Elastic straps, 20 mm wide, close a rigid corset. Each needs an end fitting that a helper can put on a stud and lift off again with one hand, without tools. The stud has a 6 mm neck, 2.5 mm long, under a 10 mm head. The fitting is held to the strap by one 3 mm rivet, and a leather cover reaches 10 mm past that rivet toward the stud. A leather tab is screwed onto the stud's head and reaches 8 mm from the stud's centre toward the strap, 9 mm at the waist. Reckon with a steady pull of about 50 N and with sweat. Sixteen are needed a year.

A buckle has moving parts; a flat hook has none. I cut it by laser from 2 mm stainless 304, which stands up to sweat and leaves 0.5 mm of play under the stud's head.

The rivet's eye is 9 mm across and the hook's head 18 mm, with 26 mm between their centres. That leaves 8 mm between the cover and the tab on the stud, 7 mm at the waist, where the hook can be seen and guided on.

The throat is 6.3 mm wide and opens sideways and back toward the strap, at 115 degrees to the hook's length. The strap's pull therefore draws the stud into the closed end. To free it, a hand stretches the strap a little and slides the hook off.

The closed side is 5.85 mm wide beside the stud. At 50 N a straight bar of that width would see about 31 MPa in bending and tension. The hook's tight curve raises this to about 44 MPa at the inner edge, still far below the yield of about 200 MPa. All edges are deburred for the hands.

The part in CadQuery (millimetres):

```python
"""Strap hook. Its throat opens backward, so that the pull of the elastic strap keeps it on its stud; a hand lifts it off."""

import math
import cadquery as cq

RIVET_D = 3
HOOK_T = 2
HOOK_R = 9
HOOK_PITCH = 26
HOOK_THROAT = -115
HOOK_EYE = 4.5
STUD_D = 6


def sin(a):
    return math.sin(math.radians(a))


def cos(a):
    return math.cos(math.radians(a))


RIVET_HOLE = RIVET_D + 0.2
SLOT_W = STUD_D + 0.3

# Direction from each circle's centre to its upper tangent point
out = math.degrees(math.acos((HOOK_EYE - HOOK_R) / HOOK_PITCH))

plate = (
    cq.Workplane("XY")
    .moveTo(HOOK_EYE * cos(out), -HOOK_EYE * sin(out))
    .lineTo(HOOK_PITCH + HOOK_R * cos(out), -HOOK_R * sin(out))
    .threePointArc((HOOK_PITCH + HOOK_R, 0), (HOOK_PITCH + HOOK_R * cos(out), HOOK_R * sin(out)))
    .lineTo(HOOK_EYE * cos(out), HOOK_EYE * sin(out))
    .threePointArc((-HOOK_EYE, 0), (HOOK_EYE * cos(out), -HOOK_EYE * sin(out)))
    .close()
    .moveTo(0, 0)
    .circle(RIVET_HOLE / 2)
    .extrude(HOOK_T)
)

throat = (
    cq.Workplane("XY", origin=(HOOK_PITCH, 0, 0))
    .transformed(rotate=(0, 0, HOOK_THROAT))
    .center(HOOK_PITCH / 4, 0)
    .slot2D(HOOK_PITCH / 2 + SLOT_W, SLOT_W)
    .extrude(HOOK_T)
)

result = plate.cut(throat)
```
